Please design a small air bearing pad for a square measuring ram. Two sit side by side on an 80 mm wide face with 2 mm corner radii, centred 21 mm either side of its middle.

Zero is the ram's face. A screw with a 10 mm ball holds the pad from behind. The ball's centre is 18 mm from the face, and the pad must tilt on it. The wall behind begins at 26 mm. A rubber washer, 16 mm across and 2 mm thick, is glued on the pad's back round the ball's neck.

Air at 5 bar comes from the side through an M5 hose fitting. A bought jewel nozzle of 0.2 mm, in a brass holder 3 mm across and 2 mm long, feeds the gap. The film is about 10 µm. The load is 140 N, at times 240 N. The pad must float without hammering and survive a touch when the air fails. 320 a year.

The face of the ram limits the diameter: 40 − 2 − 21 leaves a radius of 17 mm, so the pad is a 34 mm disc.

A fine V-groove ring of 28 mm and two grooves across it spread the nozzle's air. A 0.5 mm chamfer ends the face at a radius of 16.5 mm. With the film closed the pad pushes 0.5 × π × (16.5² − 14²) / (2 ln(16.5/14)) = 364 N, just over one and a half times the highest load. The grooves are only 0.06 mm deep, because air stored in them would let the pad hammer.

It is 20 mm high. From behind, a 10.2 mm bore ends in a 118° cone for the ball. The air port enters from the side at 5.5 mm, under the cone's tip, and meets the 3 mm nozzle hole in the middle. A flat is milled there for the fitting.

I turn it from 6061. The face is ground and hard-anodised to survive a touch, then grooved, and lapped last, since a coating doesn't grow evenly enough for a 10 µm film.

The model, in build123d:

```python
"""Ram pad."""

import math
from build123d import *

PAD_H = 20
PAD_BALL = 10
BALL_SUNK = 2
PORT_Z = 5.5
NOZZLE_D = 3
PAD_D = {"Carrying pad": 120, "Guide pad": 120, "Large beam pad": 80, "Beam pad": 65, "Side pad": 50, "Ram pad": 34}  # with no film left, 120 bear 4520 N, 80 bear 2000 N and 65 bear 1320 N
GROOVE_RING = 0.8  # V-grooves spread the air over the face; the ring as a part of the diameter
GROOVE_DEPTH = {"Carrying pad": 0.1, "Large beam pad": 0.08, "Beam pad": 0.08, "Side pad": 0.06, "Ram pad": 0.06}  # shallow, so that the air in them can't make a pad hammer
RIGHT = (1, 0, 0)
CUT = Mode.SUBTRACT


def frame(origin, z, x=None):
    return Plane(origin, x_dir=x, z_dir=z).location


def raised(places, by):
    return [p * Pos(0, 0, by) for p in places]


def outline(*corners):
    """A face through corners (u, v), or (u, v, radius) where they are rounded."""
    points, runs = [Vector(c[0], c[1]) for c in corners], []
    for i, (corner, p) in enumerate(zip(corners, points)):
        a, b = (points[i - 1] - p).normalized(), (points[(i + 1) % len(points)] - p).normalized()
        radius, half = corner[2] if len(corner) > 2 else 0, math.radians(a.get_angle(b)) / 2
        reach = radius / math.tan(half)
        runs.append((p + a * reach, p + (a + b).normalized() * (radius / math.sin(half) - radius), p + b * reach) if radius else (p, None, p))
    edges = []
    for (start, middle, end), following in zip(runs, runs[1:] + runs[:1]):
        if middle is not None:
            edges.append(Edge.make_three_point_arc(start, middle, end))
        if (following[0] - end).length > 1e-6:
            edges.append(Edge.make_line(end, following[0]))
    face = Face(Wire(edges))
    return face if face.normal_at().Z > 0 else -face


def turned(*corners, mode=Mode.ADD):
    """Revolves the corners (radius, z) about Z."""
    revolve(Plane.XZ * outline(*corners), Axis.Z, mode=mode)


def rod(d, span, at=(Location(),), mode=Mode.ADD):
    with Locations(*raised(at, sum(span) / 2)):
        Cylinder(d / 2, abs(span[1] - span[0]), mode=mode)


def drill(places, d, depth):
    rod(d, (-depth, 0), places, CUT)


def pad_port(d):
    """On its spot face; on the largest pad this lies deep, so that a drill reaches the middle."""
    return frame((min(d / 2 - 1.5, 46), 0, PORT_Z), RIGHT)


def pad_rim(height):
    return max(11, height / 2)


def seat_apex(height, ball):
    """Of the 118 degree cone that the ball sits in."""
    return height - BALL_SUNK - ball / 2 / math.sin(math.radians(59))


def pad_grooves(d):
    """The radius of the ring, and the angles of the two grooves that cross it."""
    return round(GROOVE_RING * d / 2), (45, 135)


name = "Ram pad"
height = PAD_H
ball = PAD_BALL

d, groove = PAD_D[name], GROOVE_DEPTH[name]
ring, angles = pad_grooves(d)
apex, socket, back = seat_apex(height, ball), ball / 2 + 0.1, min(d / 2 - 1, 1.6 * ball + d / 10)
with BuildPart() as part:
    turned((0, 0), (d / 2 - 0.5, 0), (d / 2, 0.5), (d / 2, pad_rim(height)), (back, height), (socket, height), (socket, apex + socket / math.tan(math.radians(59))), (0, apex))
    rod(NOZZLE_D, (0, PORT_Z), mode=CUT)
    turned((ring - groove, 0), (ring + groove, 0), (ring, groove), mode=CUT)
    for angle in angles:
        extrude(Rot(0, 0, angle) * (Plane.YZ * outline((-groove, 0), (groove, 0), (0, groove))), ring, both=True, mode=CUT)
    port = pad_port(d)
    rod(8.5, (0, 20), [port], CUT)
    drill([port], 5, 6)
    drill([port], 4.2, port.position.X + 3)

result = part.part
```
